On the ground a space arm's forearm rests in a cradle by a plate beside its tube. Your piece is the lower half of the clamp that holds this plate and earths a blanket.

Datum: the tube's axis, with z along it from the clamp's end and y pointing down. The tube is aluminium, 38.1 mm across. The upper half's clamping face lies 0.5 mm above the axis; its M3 threads are at x = ±27, z = 6 and 16. The plate, 9 mm wide, bears from below at x = 27 and shares that side's two screws. M3 heads, 5.5 mm across, bear on the other side.

An earth tag with a 7 mm washer and M3 screw needs a bare, flat seat at the x = -31 end, in contact with the tube.

The plate reaches past the clamp, and there the cradle pushes up with 60 N at x = 27, z = 45. Room along the tube, between two soft blankets: 22 mm. Four a year.

A half ring with two ears does the job. It is milled to outline from 6061-T6 plate and faced to 22 mm width, which holds both screws of each ear.

The bore is 38.1 mm and the ring 46 mm outside, a wall of about 4 mm. The clamping face stops 0.5 mm below the axis. With the upper half that leaves a 1 mm gap, so the screws grip the tube before the halves meet.

The load tries to turn the clamp with 60 N × 27 mm = 1.6 N m. At a friction of 0.1, some 420 N from all four screws holds it. The load also lies 34 mm beyond the clamp's middle, and tips it along the tube with 60 N × 34 mm = 2.0 N m. To stay pressed on the tube over its whole width, the clamp needs 6 × 2.0 N m / 22 mm, some 560 N from the four. Both are little for M3, which gives over 1000 N a screw.

The ears reach down to y = 11. This depth gives the earth washer a full seat on the ear's end. Its M3 thread, 5 mm deep, runs between the two clamp holes. Radii of 3.5 mm join ears and ring, clear of the screw heads.

The piece is anodised, but bore and tag seat stay bare to conduct.

CAD program (CadQuery, mm):

```python
"""Band bottom."""

import cadquery as cq

PITCH = {2.5: 0.45, 3: 0.5, 4: 0.7, 5: 0.8, 6: 1}
CORE = {2.5: 2.05, 3: 2.5, 4: 3.3, 5: 4.2, 6: 5}
CLEAR = {2.5: 2.9, 3: 3.4, 4: 4.5, 5: 5.5, 6: 6.6, 8: 9}
LOWER_TUBE_D = 38.1
BAND_W = 22
BAND_D = 46
BAND_GAP = 0.5
BAND_EAR = 31
BAND_EARS = (6, 11)
BAND_BOLTS = [(x, z) for x in (-27, 27) for z in (6, 16)]
FAR = 300

ear = BAND_EARS[1]

ears = (
    cq.Workplane("XY", origin=(0, BAND_GAP, 0))
    .box(2 * BAND_EAR, ear - BAND_GAP, BAND_W, centered=(True, False, False))
)
below = (
    cq.Workplane("XY", origin=(0, BAND_GAP - FAR, 0))
    .box(FAR, FAR, BAND_W, centered=(True, False, False))
)
half = (
    cq.Workplane("XY")
    .circle(BAND_D / 2)
    .extrude(BAND_W)
    .union(ears)
    .edges("|Z")
    .edges(cq.selectors.BoxSelector((1 - BAND_EAR, ear - 0.01, 0), (BAND_EAR - 1, ear + 0.01, BAND_W)))
    .fillet(3.5)
    .cut(cq.Workplane("XY").circle(LOWER_TUBE_D / 2).extrude(BAND_W))
    .cut(below)
)

bolts = (
    cq.Workplane("XZ", origin=(0, ear, 0))
    .pushPoints(BAND_BOLTS)
    .circle(CLEAR[3] / 2)
    .extrude(ear - BAND_GAP)
)

# for the earth tag, in the ear that ends at x = -31
# Threads are plain, at their major diameter.
earth = cq.Workplane("YZ", origin=(-BAND_EAR, (ear + BAND_GAP) / 2, BAND_W / 2))
thread = earth.circle(3 / 2).extrude(5)
core = earth.circle(CORE[3] / 2).extrude(5 + 3 * PITCH[3])

result = half.cut(bolts).cut(thread).cut(core)
```
